A row of three batteries, 21 kg together, is held down in a drawer by one strap; with two rows in each machine, 120 straps are needed a year. Heights are from the underside of the battery tray, which is 240 mm wide. An M6 stud stands out 13 mm from each side of the tray at z = 43, on the row's centre line. The strap presses on a flat cover whose top must end up at z = 186. A foam pad below the cover has to be squeezed by 4 mm on the way, which takes 70 N. Beside the tray, drawer runners fill the space up to z = 27. One person fits the strap from above, holding nothing down with the other hand. The drawer gets knocked about with the machine.

The strap has to pull itself down, so each leg has a sloping slot. It drops over the studs 16 mm out of place, through a slot that is open at the leg's end. Pushed sideways, it rides down a slope of 4 mm in 16 and squeezes the pad by the 4 mm asked. Nuts on the studs then lock it.

It is a U of 3 mm DC01 sheet, 60 mm wide, laser-cut and folded. The inside width is 240 mm, so the legs lie against the tray. They are 158 mm long overall and end at z = 31, which leaves 4 mm above the runners. Their lower corners are cut off by 6 mm.

The slots are 6.6 mm wide for M6. The top is flat and spreads the 70 N over the cover. Zinc plating suits the damp near batteries.

The model, in CadQuery:

```python
"""Battery strap, drawn upside down: the upper face of its top lies on z = 0, and its legs point to +Z.

In place, that face is 189 above the underside of the tray.
"""

import math

import cadquery as cq

DECK = 135  # height of the machine's deck, under the drawer
CLEAR = {3: 3.4, 4: 4.5, 5: 5.5, 6: 6.6, 8: 9, 10: 11, 12: 13.5, 16: 17.5}  # ISO 273 medium
SHEET = 2
TRAY_W = 240
TRAY_UP = 3
BATTERY_H = 167
MAT_T = 3
GUARD_T = 2
PAD_T = 16
PAD_SQUEEZE = 4
STRAP_W, STRAP_T, STRAP_STUD_Z, STRAP_HOOK, STRAP_RAMP = 60, 3, 43, 12, 16  # pushed sideways, its sloping slots draw it down on its pad
TRAY_Z = DECK + TRAY_UP
BATTERY_Z = TRAY_Z + SHEET + MAT_T
LID_Z = BATTERY_Z + BATTERY_H
GUARD_Z = LID_Z + PAD_T - PAD_SQUEEZE
STRAP_TOP = GUARD_Z + GUARD_T + STRAP_T

flat, stud = TRAY_W / 2 - STRAP_T, STRAP_TOP - TRAY_Z - STRAP_STUD_Z

# half of the bent section, then its mirror image
strap = (
    cq.Workplane("YZ")
    .lineTo(flat, 0)
    .tangentArcPoint((2 * STRAP_T, 2 * STRAP_T))
    .vLineTo(stud + STRAP_HOOK)
    .hLine(-STRAP_T)
    .vLineTo(2 * STRAP_T)
    .tangentArcPoint((-STRAP_T, -STRAP_T))
    .hLineTo(0)
    .close()
    .extrude(STRAP_W / 2, both=True)
    .mirror("XZ", union=True)
)
strap = strap.edges("|Y and >Z").chamfer(STRAP_HOOK / 2)

# sloping slots, each with an open entry at the end of the leg
ramp = (
    cq.Workplane("XZ")
    .center(-STRAP_RAMP / 2, stud + PAD_SQUEEZE / 2)
    .slot2D(
        math.hypot(STRAP_RAMP, PAD_SQUEEZE) + CLEAR[6],
        CLEAR[6],
        math.degrees(math.atan2(-PAD_SQUEEZE, STRAP_RAMP)),
    )
    .extrude(TRAY_W, both=True)
)
entry = (
    cq.Workplane("XZ")
    .center(-STRAP_RAMP, stud + PAD_SQUEEZE + STRAP_HOOK / 2)
    .slot2D(STRAP_HOOK + CLEAR[6], CLEAR[6], 90)
    .extrude(TRAY_W, both=True)
)

result = strap.cut(ramp).cut(entry)
```
